Brace a flat 4 mm hanger plate against the underside of a robot's base plate, so that it does not flex sideways.

Datum: the corner where the hanger's outer face meets the base plate. x runs outward, z downward, in mm.

- The hanger carries a wheel frame's pivot at z 214. A sideways push on the machine puts 150 N on it, along x.
- The brace stands square to both plates, in a plane 80 mm ahead of the wheel's centre.
- A tyre turns beside it: its inner face is at x 35, from z 80 downward.
- The same piece must serve the left and the right side.
- Floor water and detergent reach it.
- 2,000 a year, two per machine.

The sideways load bends the hanger most at the base plate and hardly at all near the pivot, so the brace tapers. It is 28 mm wide for the first 80 mm, then narrows to 8 mm at its foot, 200 mm down.

Taking the gusset alone, in 4 mm mild steel:
- at the top, 150 × 214 / 523 mm³ = 61 MPa
- at z 140, where it is 18 mm wide, 150 × 74 / 216 mm³ = 51 MPa

The taper keeps the stress fairly even, and the hanger it is welded to lowers it further. Where the tyre begins, the gusset is at most 28 mm wide, which leaves 7 mm or more.

It is a flat laser-cut blank without holes or bends. Turned over, it fits the other side. It gets its powder coat with the welded chassis.

The part in build123d (millimetres):

```python
"""Gusset. Braces the drive bracket (the hanger) against the base plate.

x = 0 is the robot's middle and z runs upward from the floor, so the brief's datum lies at x = 205.5, z = 262.
y = 0 is the middle of the gusset's thickness, and the robot's nose points to -y."""

import math
from build123d import *

PLATE = 4
PLATE_Z = 262
DRIVE_X = 200
BRACKET_X = DRIVE_X + 1.5
AXLE_PIVOT = (-62, 48)


def outline(points, grow=0.0):
    """A closed outline through (u, v) or (u, v, corner radius), its sides moved outward by grow."""
    spots = [Vector(p[0], p[1]) for p in points]
    hand = math.copysign(1, sum(a.cross(b).Z for a, b in zip(spots, spots[1:] + spots[:1])))
    corners = []
    for k, p in enumerate(spots):
        a, b = (p - spots[k - 1]).normalized(), (spots[(k + 1) % len(spots)] - p).normalized()
        turn = math.atan2(a.cross(b).Z, a.dot(b))
        p += Vector(a.Y + b.Y, -a.X - b.X) * (hand * grow / (1 + a.dot(b)))
        r = points[k][2] if len(points[k]) > 2 else 0
        r = r and max(r + grow * math.copysign(1, hand * turn), 0.5)
        leg = r * math.tan(abs(turn) / 2)
        corners.append((p - a * leg, p + (b - a).normalized() * (r / math.cos(turn / 2) - r) if r else None, p + b * leg))
    edges = []
    for (start, middle, end), after in zip(corners, corners[1:] + corners[:1]):
        edges += [Edge.make_three_point_arc(start, middle, end)] if middle is not None else []
        edges += [Edge.make_line(end, after[0])] if (after[0] - end).length > 1e-6 else []
    return Wire(edges)


def profile(points, grow=0.0):
    """The outline as a face, to add to a sketch."""
    return Face(outline(points, grow))


def front(y):
    """The plane at y, seen from the nose: u is x, v is z, and it faces forward."""
    return Plane.XZ.offset(-y)


x, foot = BRACKET_X + PLATE, AXLE_PIVOT[1] + 14
with BuildPart() as gusset:
    with BuildSketch(front(PLATE / 2)):
        add(profile([(x, PLATE_Z), (x + 28, PLATE_Z), (x + 28, PLATE_Z - 80), (x + 8, foot), (x, foot)]))
    extrude(amount=PLATE)

result = gusset.part
```
